- Innermost rib of a drone's removable wing, where the wing meets the fuselage.
- Datum: u aft from the leading edge, z up from the flat underside. The section is 275 long and 35 thick, covered by a 1.2 skin on a 0.5 glue line. Behind u = 261 the skin is solid.
- Two joiner sleeves: 22 mm at u = 101, z = 18.2, and 12 mm at u = 190, z = 13.7.
- Lock tongue, 20 × 6, at u = 71, z = 20.
- Connector, 36 × 14, at u = 135, z = 16.
- The spar, a 3 mm web with two caps, butts on the outboard face at u = 82.5. The tongue is glued to the web's front.
- Half-wing lift at 3.8 g is 298 N, 0.41 m outboard. The joiner's other bearing is 0.26 m outboard.
- One shape for both wings would help. 80 a year.

Three fittings crowd the thickest part of this section, so what matters is the wood left between them. With a 22.4 mm sleeve hole, about 4 mm remains above it, nearly 5 mm to the connector's slot and 6 mm to the tongue's.

The joiner loads this rib with 298 × (0.41 − 0.26) / 0.26 = 172 N. On 22 × 6 mm that is 1.3 MPa. The 6 mm thickness gives the glued sleeves, tongue and connector a useful depth.

Laser-cut birch plywood suits a flat part with many exact openings, and a flat rib simply turns over for the other wing.

Three lands on each edge, 12 mm long and 0.4 mm high, hold the skin off and set its glue line. A lightening hole fills the free space behind the nose.

The model, in build123d:

```python
"""Root rib, lying flat: x is the brief's u, y is its z, and the thickness is centred on z = 0."""

import math
from functools import cache
from build123d import *

SKIN = 1.2
BOND = 0.2
PLY = 3
THICK_PLY = 6
LENGTH, THRUST_Z = 1260, 218
HULL = [  # x, half width, bottom, top
    (0, 0, 203, 203), (10, 25, 178, 231), (40, 48, 161, 260), (90, 67, 151, 284), (160, 81, 142, 301),
    (250, 90, 133, 310), (360, 92, 125, 312), (490, 88, 122, 307), (630, 79, 127, 298), (780, 64, 145, 286),
    (930, 48, 166, 270), (1090, 35, 184, 254), (LENGTH, 25, THRUST_Z - 25, THRUST_Z + 25)]
WING_FRAME_X = 516
LONGERON_Z = 210
LONGERON_D = 8
POST_ENDS = (-6, 11)
PLATE_Z, DECK_Z = LONGERON_Z - (LONGERON_D + PLY) / 2, LONGERON_Z + POST_ENDS[1] + PLY / 2
BATTERY = (200, 88, 122)
SHELF_TOP = 224
QS8_AT = (254, -63.5)
QS8_PITCH = 13
XT90_X = (286, 254)
XT90_Y = 64
XT90_PITCH = 11
SOCKET_DEPTH, SOCKET_RISE, BATTERY_GRIP, BOOM_GRIP = 16, 2, 20, 14
BOARD_THICK = 1.6
SPACER = 12
BOARD_PORTS = dict(battery=(-53, 0), right=(-22, 30), left=(-9, 30), cruise=(-15, 8), stop=(-51, -35), enable=(-39, -35),
                   radio=(52, 30), converter=(52, 10), autopilot=(52, -10), reserve=(52, -30))
BATTERY_PITCH = 14
OUTLET_PITCH = 12
SOCKET_PITCH = 11
AUTOPILOT = (84, 42, 22)
AUTOPILOT_X = 686
DAMPER = 12
CRUISE_ESC = (48, 30, 14)
CRUISE_ESC_X = 790
BELLY_SEAT = 4
GIMBAL_X = 432
BOARD_X = GIMBAL_X
WING_AT = (348, 0, 255)
INCIDENCE = 3
DIHEDRAL = 0.6
WING_DROP = 4
ROOT_Y, AILERON_Y, TIP_Y, BOOM_Y = 122, 625, 1132, 398
WING_LEAD, WING_TRAIL, WING_THICK = (0, 44), (275, 233), (35, 21.5)  # at the root, and where the tip begins
TRAILING_EDGE = 1.2
JOINERS = [(101, 15.5, 20), (190, 11, 10)]  # u, height above WING's origin, diameter of the main and the rear tube; joiner_height turns the height into the brief's z
SLEEVE_WALL = 1
SPAR_U, CAP = 82.5, (10, 2)
BOOM_RIB = 17
RIBS = [(ROOT_Y + 3, THICK_PLY), (260, PLY), (BOOM_Y - BOOM_RIB - PLY / 2, THICK_PLY), (BOOM_Y + BOOM_RIB, PLY),
        (AILERON_Y, 2 * THICK_PLY), (755, PLY), (940, PLY), (TIP_Y, THICK_PLY)]  # y, thickness
SKIN_BOND = 0.5
STAND_OFF, STAND_OFF_HEIGHT, STAND_OFF_AT = (12, 6), 0.4, (0.15, 0.55, 0.93)  # lands on ribs and skins set that glue line; shares of a rib's length
SPAR_ENDS, HALF_LAP = (ROOT_Y + THICK_PLY, TIP_Y - THICK_PLY / 2), 11
PLUG_U, PLUG_Z, PLUG = 135, 16, (36, 14, 14)  # power and signal connector at root and boom
LOCK_U = 71
LOCK_Z = 20
TONGUE = (20, 49, 6)
TAIL_Z = 215
TAIL_RISE = 30
TAIL_ROOT = 66
TAIL_FLAP_END = 321
TAIL_PLUG_X, TAIL_PLUG = 1140, (18, 10, 10)
AILERON = dict(ends=((217, AILERON_Y, 6.2), (191, TIP_Y, 6.2)), radii=(6.2, 6.2), lugs=(95, 300), horn=62, servo=(0, 0), travel=20)
RUDDERVATOR = dict(ends=((1187, TAIL_ROOT + 5, 0), (1241, TAIL_FLAP_END, 0)), radii=(5.5, 3.5), lugs=(130,), horn=58, servo=(-2.1, -3), travel=25)
COVE_GAP = 0.7
PUSHROD = 50
SERVO = (30, 35, 10)
SERVO_Y = 20.5
ROTOR_U = (-285, 480)
TUBE_Z = -18
SADDLE = [(-36, 16, -34, -2, 2), (-18, 16.3, -34, -1.5, 2), (4, 17.5, -35, 2, 2.3), (40, 21, -38, 5, 3), (90, 23, -40, 5, 3.6), (135, 23, -40, 5, 3.6),
          (180, 23, -40, 5, 3.6), (225, 21, -38, 4, 3), (260, 17.5, -35, 1.5, 2.3), (282, 16.3, -34, -1.5, 2), (300, 16, -34, -2, 2)]  # u, half width, bottom, top, fullness
SADDLE_FLOOR = -36
LIFT_ESC = (58, 25, 11)
ESC_PITCH = 68
LIFT_MOTOR = dict(d=58, base=(44, 4), bell=(5, 25), cap=4, stack=(50, 8, 22), slots=24, poles=28, bearing=(6, 13, 5), bolts=(25, 3))
CUT = Mode.SUBTRACT
ALONG_Y = Rot(-90, 0, 0)


def lerp(ends, values, at):
    return values[0] + (values[1] - values[0]) * (at - ends[0]) / (ends[1] - ends[0])


def flipped(v):
    return Vector(v.X, -v.Y, v.Z)


FLIP = Rot(180, 0, 0)


def pair(place, turn=Location()):
    """A place on the right and its twin on the left. turn: FLIP for a flat piece."""
    plane = Plane(place)
    return [place, Plane(flipped(plane.origin), flipped(plane.x_dir), flipped(plane.z_dir)).location * turn]


HULL_CURVE = Edge.make_spline([row[1:] for row in HULL], parameters=[math.sqrt(row[0]) for row in HULL]).geom_adaptor()


def oval_point(x, half, bottom, top, fullness, angle):
    c, s = math.cos(math.radians(angle)), math.sin(math.radians(angle))
    r = (abs(c) ** fullness + abs(s) ** fullness) ** (-1 / fullness)
    return Vector(x, half * r * c, (top + bottom) / 2 + (top - bottom) / 2 * r * s)


def hull_point(x, angle, inset=0):
    """On the hull, or inset inside it; the angle runs from the right side over the top. Nose and tail are round, the shoulders between them full."""
    size, next_size = (Vector(HULL_CURVE.Value(math.sqrt(v))) for v in (x, x + 0.1))
    half, bottom, top = (v + way * inset * math.hypot(1, (w - v) / 0.1) for v, w, way in zip(size, next_size, (-1, 1, -1)))
    full = math.sin(math.pi / 2 * max(0, min(1, x / 160, (LENGTH - 30 - x) / 450))) ** 2
    return oval_point(x, half, bottom, top, 2 + full * (0.6 if angle % 360 < 180 else 0.3), angle)


def on_hull(x, angle):
    """A place on the hull, z outward and x aft."""
    point = hull_point(x, angle)
    aft, around = hull_point(x + 1, angle) - point, hull_point(x, angle + 0.5) - hull_point(x, angle - 0.5)
    return Plane(point, aft, around.cross(aft)).location


def hinge_of(flap):
    """A control surface's hinge: at its inner end, y along it, x aft."""
    inner, outer = map(Vector, flap["ends"])
    return Plane(inner, (outer - inner).cross(Vector(0, 0, 1)), (0, 0, 1)).location


def servo_of(flap):
    """On the servo's shaft, in the plane of arm and horn; the two and the pushrod form a parallelogram."""
    drop, tilt = flap["servo"]
    return hinge_of(flap) * Pos(-math.sqrt(PUSHROD ** 2 - drop ** 2), flap["horn"], drop) * Rot(0, tilt, 0)


WING = Pos(WING_AT) * Rot(0, INCIDENCE, 0)
PANEL = WING * Pos(0, 0, -WING_DROP) * Rot(DIHEDRAL, 0, 0)
BOOM = PANEL * Pos(0, BOOM_Y, 0)
TAIL = Pos(0, 0, TAIL_Z) * Rot(TAIL_RISE, 0, 0)
ROOT_PLUG = Pos(PLUG_U, ROOT_Y, PLUG_Z) * ALONG_Y
BELLY = on_hull(CRUISE_ESC_X, 270) * Pos(0, 0, -BELLY_SEAT) * FLIP  # the cruise controller's seat, z inward


def flat_bottomed(thickness):
    """The wing's section. t is the root of the chord's fraction, and negative on the underside."""
    def foil(t, chord):
        x = t * t
        if t < 0:
            return thickness * chord * 0.286 * max(0, 1 + 2 * t) ** 3
        return thickness * chord * (1 - x) * (0.286 + t * (1.716 + 1.35 * x - 0.52 * x * x)) + TRAILING_EDGE * x
    return foil


def wing_station(y, share=1):
    """A station is: section, y, leading edge, trailing edge, rise."""
    lead, trail, thick = (lerp((ROOT_Y, TIP_Y), ends, y) for ends in (WING_LEAD, WING_TRAIL, WING_THICK))
    return flat_bottomed(share * thick / (trail - lead)), y, lead, trail, 0


def foil_point(station, t, inset=0):
    foil, y, lead, trail, rise = station
    ahead, here, behind = (Vector(lead + (trail - lead) * v * v, y, rise + foil(v, trail - lead)) for v in (t - 0.001, t, t + 0.001))
    along = (behind - ahead).normalized()
    return here + Vector(along.Z, 0, -along.X) * inset


def reach(station, x):
    return math.sqrt((x - station[2]) / (station[3] - station[2]))


def top_of(station, x):
    return foil_point(station, reach(station, x)).Z


def foil_points(station, inset=0, end=None):
    """Round the nose, from the underside to the top, as far back as x = end."""
    last = reach(station, end) if end else 1
    return [foil_point(station, last * k / 16, inset) for k in range(-16, 17)]


def hollow_to(fraction):
    return lambda station: lerp((0, 1), station[2:4], fraction)


def hinge_at(flap, y):
    """The hinge's centre and the radius of the surface's nose."""
    inner, outer = map(Vector, flap["ends"])
    return lerp((inner.Y, outer.Y), (inner, outer), y), lerp((inner.Y, outer.Y), flap["radii"], y)


def ahead_of_cove(flap, clear=0):
    def end(station):
        centre, r = hinge_at(flap, station[1])
        return centre.X - r - COVE_GAP - 1.3 * SKIN - clear
    return end


def windows(*spots):
    """Rounded openings (x, y, length, width) in a flat piece."""
    for x, y, length, width in spots:
        with Locations((x, y)):
            RectangleRounded(length, width, min(min(length, width) / 2 - 0.5, 8), mode=CUT)


def slots(spots, length, width):
    with Locations(*spots):
        Rectangle(length, width, mode=CUT)


def holes(spots, d):
    with Locations(*spots):
        Circle(d / 2, mode=CUT)


WING_HOLLOW = 0.95  # of the chord, where there is no aileron


def cap_height(y):
    """The underside of the upper spar cap, which runs straight."""
    return lerp(SPAR_ENDS, [top_of(wing_station(end), SPAR_U - CAP[0] / 2) - SKIN - SKIN_BOND - CAP[1] for end in SPAR_ENDS], y)


CAP_FLOOR = SKIN + SKIN_BOND


def joiner_height(k, y):
    return (JOINERS[k][1] + WING_DROP) / math.cos(math.radians(DIHEDRAL)) - y * math.tan(math.radians(DIHEDRAL))


def rib(number):
    y, thickness = RIBS[number - 1]
    station = wing_station(y + thickness / 2)
    end = ahead_of_cove(AILERON, 4 * BOND)(station) if y >= AILERON_Y else hollow_to(WING_HOLLOW - 0.02)(station)
    lands = [lerp((0, 1), (station[2], end), share) for share in STAND_OFF_AT]
    steps = [station[2], *(u + side * STAND_OFF[0] / 2 for u in lands for side in (-1, 1)), end + 1]

    def outline(inset):
        points = [(p.X, p.Z) for p in foil_points(station, inset, end)]
        with BuildSketch(mode=Mode.PRIVATE) as section:
            with BuildLine():
                Spline(*points)
                Line(points[-1], points[0])
            make_face()
        return section.sketch

    def lightening(front, rear):
        floor = foil_point(station, -reach(station, front)).Z + 5
        roof = min(top_of(station, front + 3), top_of(station, rear)) - 5
        windows(((front + rear) / 2, (floor + roof) / 2, rear - front, roof - floor))

    with BuildPart() as part:
        with BuildSketch():
            add(outline(SKIN + SKIN_BOND - STAND_OFF_HEIGHT))
            for front, rear in zip(steps[::2], steps[1::2]):
                slots([((front + rear) / 2, 0)], rear - front, 2 * WING_THICK[0])
            add(outline(SKIN + SKIN_BOND))
            if 1 < number < len(RIBS):
                slots([(SPAR_U, CAP_FLOOR + CAP[1] - 5), (SPAR_U, cap_height(y + thickness / 2) + 5)], CAP[0] + BOND, 10)
                slots([(SPAR_U, HALF_LAP / 2)], PLY + BOND, HALF_LAP)
            for k, (u, _, d) in enumerate(JOINERS):
                if y < BOOM_Y:
                    holes([(u, joiner_height(k, y))], d + 2 * SLEEVE_WALL + 2 * BOND)
            if number < len(RIBS):
                lightening(station[2] + 16, 55 if y < AILERON_Y else 73)
            if number == 1:
                slots([(PLUG_U, PLUG_Z)], PLUG[0] + BOND, PLUG[1] + BOND)
                slots([(LOCK_U - BOND / 2 + 1.5, LOCK_Z)], TONGUE[0] + BOND + 3, TONGUE[2] + BOND)
            elif y < AILERON_Y:
                lightening(118, 170)
            else:
                lightening(96, 134)
                lightening(141, end - 22)
        extrude(amount=min(thickness, THICK_PLY) / 2, both=True)
    return part.part


@cache
def make_root_rib():
    return rib(1)


def socket_at(size, side, k):
    """On the floor of a box's socket, x outward. side is the angle round z, and k is -1, 0 or 1."""
    return Rot(0, 0, side) * Pos(size[side // 90 % 2] / 2 - 3, k * SOCKET_PITCH, size[2] * 0.55)


def flat_at(z):
    return Pos(0, 0, z)


BOOMS = pair(BOOM)
BATTERY_PLUG = Pos(*QS8_AT, SHELF_TOP + PLY + SOCKET_RISE)
BOOM_SOCKETS = [Pos(x, XT90_Y, SHELF_TOP + SOCKET_RISE) for x in XT90_X]
BOARD_Z = PLATE_Z + PLY / 2 + SPACER
DECK_TOP = DECK_Z + PLY / 2


def point(place):
    return [round(v, 3) for v in place.position]


def way(place, local=(0, 0, 1)):
    """A direction of a place, in the product's frame."""
    return [round(v, 5) for v in (place * Pos(local)).position - place.position]


SPANWISE = (0, 1, 0)
AFT, FORE, ABOVE, BELOW = [1, 0, 0], [-1, 0, 0], [0, 0, 1], [0, 0, -1]
CABLES = []
RED = "red rubber"
BLACK = "black rubber"
SIGNAL = "#d8a020 rubber"
SERVO_LEAD = (BLACK, RED, SIGNAL)


def cable(d, colours, *corner_points, frame=Location(), mirrored=False, across=(0.3, 0.2, 1)):
    """A lead along a line of points, with its corners rounded. Several colours give cores side by side."""
    line = [(frame * Pos(p)).position for p in corner_points]
    line = [flipped(p) for p in line] if mirrored else line
    legs = [b - a for a, b in zip(line, line[1:])]
    headings = [leg.normalized() for leg in legs]
    bends = [0, *(math.tan(math.radians(a.get_angle(b)) / 2) + 0.01 for a, b in zip(headings, headings[1:])), 0]
    radii = [leg.length / (bends[k] + bends[k + 1] + 1e-9) for k, leg in enumerate(legs)]
    marks = [(line[0], headings[0])]
    for k, corner in enumerate(line[1:-1]):
        back = bends[k + 1] * min(radii[k], radii[k + 1], 60)
        marks += [(corner - headings[k] * back, headings[k]), (corner + headings[k + 1] * back, headings[k + 1])]
    marks.append((line[-1], headings[-1]))
    marks = marks[:1] + [mark for before, mark in zip(marks, marks[1:]) if (mark[0] - before[0]).length > 0.5]
    cores = [colours] if isinstance(colours, str) else colours
    for n, colour in enumerate(cores):
        side, last, through = (Vector(across) - headings[0] * headings[0].dot(Vector(across))).normalized(), headings[0], []
        for p, heading in marks:
            side, last = side - (last + heading) * side.dot(heading) / (1 + last.dot(heading)), heading
            through.append(["airframe", point(Pos(p + side * d * (n - (len(cores) - 1) / 2))), point(Pos(heading))])
        CABLES.append({"d": d, "finish": colour, "through": through})


def out_of(place, length, local=(1, 0, 0)):
    """The first two points of a lead that leaves a socket."""
    return [place.position, (place * Pos(Vector(local) * length)).position]


def from_board(port, rise, dx=0, dy=0):
    return out_of(Pos(BOARD_X + dx, dy, BOARD_Z + BOARD_THICK) * Pos(BOARD_PORTS[port]), rise, ABOVE)


def from_autopilot(side, k, length=16):
    return out_of(Pos(AUTOPILOT_X, 0, DECK_TOP + DAMPER) * socket_at(AUTOPILOT, side, k), length)


def from_root(u, length, sign=1):
    ends = out_of(PANEL * ROOT_PLUG * Pos(u, 0, -PLUG[2]), length, BELOW)
    return ends if sign > 0 else [flipped(p) for p in ends]


def from_cruise_controller(end, y, length, z=8):
    return out_of(BELLY * Pos(end * CRUISE_ESC[0] / 2, 0, z) * Pos(0, y * way(BELLY, SPANWISE)[1], 0), length, (end, 0, 0))


for pole, colour in ((1, RED), (-1, BLACK)):
    # Battery to plug; socket to board
    plug, y = BATTERY_PLUG * Pos(0, -pole * QS8_PITCH / 2, 0), -57 - 4 * pole
    top = out_of(plug * flat_at(BATTERY_GRIP), 18.5 + 5.5 * pole, ABOVE)
    cable(5.5, colour, *top, (QS8_AT[0], -BATTERY[1] / 2, top[1].Z + 1.8 * (1 - pole)))
    cable(5.5, colour, *out_of(plug * flat_at(-SOCKET_DEPTH), 19, BELOW), (284, y, 194), (314, y, 243 + 3 * pole), (348 + 3 * pole, y, 243 + 3 * pole),
          *from_board("battery", 25 + 6 * pole, dy=pole * BATTERY_PITCH / 2)[::-1])
    # Board to cruise controller
    dy = pole * OUTLET_PITCH / 2
    cable(4, colour, *from_board("cruise", 18, dy=dy), (480, 20 + 2.5 * pole, 237), (540, 20 + 2.5 * pole, 230), (600, 22 + 2.5 * pole, 180), (635, 38 + 2.5 * pole, 166), (690, 38 + 2.5 * pole, 160),
          *from_cruise_controller(-1, 4 * pole, 30)[::-1])
    for k, (port, socket) in enumerate(zip(("right", "left"), BOOM_SOCKETS)):
        # Board to a boom's plug; its socket to the wing's root
        contact, y = socket * Pos(0, pole * XT90_PITCH / 2, 0), 57 + 2.5 * pole
        cable(4, colour, *from_board(port, 18 + 9 * k, dy=dy), (355, y, 240 + 8 * k), (322, y, 243 + 7 * k), *[(292, y, 273)] * k,
              *out_of(contact * flat_at(BOOM_GRIP), 20 + 8 * k, ABOVE)[::-1])
        y, root = 62 + 2.5 * pole, from_root(-9 - 4 * pole, 44 - 2.5 * pole + 110 * k, (-1) ** k)
        cable(4, colour, *out_of(contact * flat_at(-SOCKET_DEPTH), 14 + 8 * k, BELOW), (343 + 4 * k, y, 196 - 8 * k), (385, y, 234 - 7 * k), (440 + 14 * k, y, 234 - 7 * k), *root[::-1])
for k, sign in enumerate((1, -1)):
    # Root socket to autopilot and to the board's enable line; root plug to boom socket and aileron servo
    cable(3.5, SIGNAL, *from_root(8, 70, sign), (WING_FRAME_X + 25, 30 * sign, 243), *from_autopilot(180, -sign, 24)[::-1])
    cable(1.5, SIGNAL, *from_board("enable", 26 + 3 * k, dy=2.5 * sign), (470, -30 - 6 * k, 247), *from_root(2, 50, sign)[::-1])
    for u, d, colour in ((-13, 4, RED), (-5, 4, BLACK), (3, 2.5, SIGNAL)):
        cable(d, colour, (PLUG_U + u, ROOT_Y + PLUG[2], PLUG_Z), (PLUG_U + u, 260, 13), (PLUG_U + u, BOOM_Y - 30, PLUG[2] + 2), (PLUG_U + u, BOOM_Y, PLUG[2] + d / 2), frame=PANEL, mirrored=k)
    cable(1.2, SERVO_LEAD, (PLUG_U + 11, ROOT_Y + PLUG[2], PLUG_Z), (PLUG_U + 11, 260, 13), (PLUG_U + 11, BOOM_Y - 30, 16.5), (PLUG_U + 11, BOOM_Y + 30, 16.5), (120, AILERON_Y - 40, 12), (120, AILERON_Y + 40, 11),
          *out_of(servo_of(AILERON) * Pos(-SERVO[0] / 2, SERVO_Y + 11, 3.5), 26, FORE)[::-1], frame=PANEL, mirrored=k)
    # Autopilot to tail socket; tail plug to ruddervator servo
    tail_in = [(TAIL * Pos(TAIL_PLUG_X, y, 0)).position for y in (24, TAIL_ROOT - TAIL_PLUG[2])]
    cable(1.2, SERVO_LEAD, *from_autopilot(0, 1, 12), (756, 14, 248), (880, 14, 244), (1000, 14, 234), (1112, 7, 238), *tail_in, mirrored=k)
    cable(1.2, SERVO_LEAD, (TAIL_PLUG_X, TAIL_ROOT + TAIL_PLUG[2], 0), (TAIL_PLUG_X, 100, 0.5),
          *out_of(servo_of(RUDDERVATOR) * Pos(-10, SERVO_Y - SERVO[1] / 2, 2.5), 18, (0, -1, 0))[::-1], frame=TAIL, mirrored=k, across=AFT)
    # Boom plug to controllers; controllers to lift motors
    for end, rotor_u, mouth in ((-1, ROTOR_U[0], SADDLE[1][0]), (1, ROTOR_U[1], SADDLE[-2][0])):
        for y, d, colour in ((-4, 3, RED), (0, 1.5, SIGNAL), (4, 3, BLACK)):
            cable(d, colour, (PLUG_U + end * PLUG[0] / 2, y, -10), (PLUG_U + end * 34, y, -10), (PLUG_U + end * 34, y, SADDLE_FLOOR + LIFT_ESC[2]), frame=BOOMS[k])
        for y in (-3, 0, 3):
            start = PLUG_U + end * (ESC_PITCH + LIFT_ESC[0]) / 2
            cable(2.5, BLACK, (start, y, -28.5), (start + end * 20, y, -28.5), (mouth - end * 20, y, TUBE_Z - 6),
                  (rotor_u - end * math.sqrt((LIFT_MOTOR["base"][0] / 2) ** 2 - y * y), y, TUBE_Z - 6), frame=BOOMS[k])

result = make_root_rib()
```
